- Job: in the wheeled base of a robot, join the upright skirt to the flat floor plate. The same piece also stops each end of the battery.
- Datum: an M4 thread in the top face of the floor plate.
- Skirt: a 16 mm square plastic pad faces the clip 18.9 mm outward from the thread. It has a pilot hole for a 2.9 mm screw, 17 mm above the plate.
- Battery: its flat end stands 19.0 mm from the thread.
- Load: the 6.5 kg battery when the base stops from 0.3 m/s in 0.1 s, about 20 N, at worst on the clip's top edge.
- Dry indoor use, inside the base.
- 160 a year.

Two faces at a right angle, each with one screw, call for a bent strip. I cut it by laser from 2 mm 5052-H32, which takes a 2 mm inside radius, bend it once and powder-coat it.

The strip is 16 mm wide to match the pad. The foot is 28 mm long and runs 9 mm past the M4 screw, so that it has a heel to press on when the upright is pushed back. The upright rises 25 mm, 8 mm above the pad's screw.

The weakest section is the foot at its 4.5 mm hole. There 20 N × 24 mm over 7.7 mm³ gives 63 MPa, about a third of the yield strength.

At the battery the upright's hole stays empty. One shape for both jobs saves a second drawing and a second bin.

CAD program (FreeCAD, mm):

```python
"""Angle clip."""

import FreeCAD as App
import Part
from FreeCAD import Vector

X, Y, Z = Vector(1, 0, 0), Vector(0, 1, 0), Vector(0, 0, 1)
CLEAR = {2: 2.4, 2.2: 2.6, 2.5: 2.9, 2.9: 3.3, 3: 3.4, 4: 4.5, 5: 5.5, 6: 6.6, 8: 9, 10: 11}


def rod(start, way, d, length):
    """A cylinder from start along way: added it is a boss, subtracted a hole."""
    return Part.makeCylinder(d / 2, length, Vector(*start), way)


def fillet_at(shape, point, r):
    """Round the edge whose middle is at point."""
    return shape.makeFillet(r, [e for e in shape.Edges if e.CenterOfMass.distanceToPoint(point) < 0.01])


FLOOR_Z = 30
FLOOR_T = 5
FLOOR_TOP = FLOOR_Z + FLOOR_T
SKIRT_D = 734
SKIRT_T = 3
BAND_T = 5
SKIRT_IN = SKIRT_D / 2 - SKIRT_T
CLIP_BOLT, CLIP_SCREW, CLIP_W = 340, 52, 16
STRAP_T = 2
CLIP_BACK = SKIRT_IN - BAND_T - 0.1


def make_angle_clip():
    """It holds the skirt, or stops an end of the battery. Its y runs outward from the middle of the base, and its z up from the ground: the M4 thread is at y = 340, in the plate's top face at z = 35."""
    front, end, top = CLIP_BACK - STRAP_T, CLIP_BOLT - 9, CLIP_SCREW + 8
    corners = [
        (end, FLOOR_TOP),
        (CLIP_BACK, FLOOR_TOP),
        (CLIP_BACK, top),
        (front, top),
        (front, FLOOR_TOP + STRAP_T),
        (end, FLOOR_TOP + STRAP_T),
    ]
    points = [Vector(-CLIP_W / 2, y, z) for y, z in corners]
    clip = Part.Face(Part.makePolygon(points + points[:1])).extrude(X * CLIP_W)

    # Bent sheet, with an inside radius of its thickness
    clip = fillet_at(clip, Vector(0, front, FLOOR_TOP + STRAP_T), STRAP_T)
    clip = fillet_at(clip, Vector(0, CLIP_BACK, FLOOR_TOP), 2 * STRAP_T)

    clip = clip.cut(rod((0, CLIP_BOLT, FLOOR_TOP), Z, CLEAR[4], STRAP_T))
    return clip.cut(rod((0, front, CLIP_SCREW), Y, CLEAR[2.9], STRAP_T))


result = make_angle_clip()
Part.show(result)
```
